Our air gripper shuts its fingers through short connecting pieces, one to each finger. A yoke pushes them, and they swing the fingers about a pivot. Please design that piece.

At each end it turns on an M4 × 20 steel cap screw, which is threaded up to its head. The two screws are 18.4 mm apart, and this distance sets how far the finger tips close. Yoke and finger both take the piece in a slot 6.4 mm wide. In the finger there is room for 6 mm round the screw's axis.

The cylinder's 38 mm bore at 0.59 MPa gives 669 N, shared by two pieces that lie up to 13° off its direction, so each carries about 345 N. The gripper works two shifts a day, and nobody will oil it. Play at the screws shows up at the tips. The yearly need is 2,400.

Running dry on steel settles the material: brass C360, which slides on steel without oil and machines quickly. The piece is milled from flat bar and tumbled.

It is 6 mm thick, so it has 0.2 mm on each side in the 6.4 mm slots. The ends are rounded to a 5 mm radius, inside the 6 mm allowed, which makes it 10 mm wide and 28.4 mm long.

Both holes are 6.1 mm, for a 6 mm steel sleeve on each screw, and are reamed in one set-up, which holds the 18.4 mm between them and keeps them parallel.

The load is small for this section. On the 6 mm sleeve it gives 345 / (6 × 6) = 10 MPa, and beside the hole 345 / (3.9 × 6) = 15 MPa. The thickness serves the bearing area: a thinner link would wear its holes sooner. The shape is the same from both ends and both sides, so it can't be fitted the wrong way round.

The sleeves are there because the bare screws are not fit to turn on. A plain 4 mm shank would bear 345 / (4 × 6) = 14.4 MPa, but the thread crests are only about an eighth of the length, so the pressure on them would be nearer 14.4 × 8 = 115 MPa, and they would file the dry brass and bring play to the tips.

Each sleeve is of hardened steel, ground to 6 mm outside, with a 4 mm bore, and is 6.3 mm long. That is more than the link's thickness, so the screw's nut closes the sides of the slot on the sleeve and not on the link. The sleeve stands still, and the link turns on its smooth outside with 0.15 mm left on each side. Two sleeves go with each link, 4,800 a year, and are put into its holes before it enters the slots. The model below has only the link.

The part in FreeCAD (millimetres):

```python
"""Link."""

import math
import FreeCAD as App
import Part
from FreeCAD import Vector

FINGER_PIVOT = 146
YOKE_BACK = 112.5
YOKE_T = 13
YOKE_PIN = 37
BLADE_W = 6
FINGER_PIN = (9, 33)
LINK_W = 10
SLEEVE_HOLE = 6.1  # turns on a hardened steel sleeve, 6 outside and 6.3 long, which is clamped on the M4 screw
LINK_L = round(math.dist(FINGER_PIN, (FINGER_PIVOT - YOKE_BACK - YOKE_T / 2, YOKE_PIN)), 1)
LINK_HOLES = [(0, 0), (LINK_L, 0)]


def link_plan():
    r = LINK_W / 2
    z = -BLADE_W / 2
    edges = [
        Part.LineSegment(Vector(0, -r, z), Vector(LINK_L, -r, z)).toShape(),
        Part.Arc(Vector(LINK_L, -r, z), Vector(LINK_L + r, 0, z), Vector(LINK_L, r, z)).toShape(),
        Part.LineSegment(Vector(LINK_L, r, z), Vector(0, r, z)).toShape(),
        Part.Arc(Vector(0, r, z), Vector(-r, 0, z), Vector(0, -r, z)).toShape(),
    ]
    return Part.Face(Part.Wire(edges))


part = link_plan().extrude(Vector(0, 0, BLADE_W))
for x, y in LINK_HOLES:
    part = part.cut(Part.makeCylinder(SLEEVE_HOLE / 2, BLADE_W + 2, Vector(x, y, -BLADE_W / 2 - 1)))

result = part
Part.show(result)
```
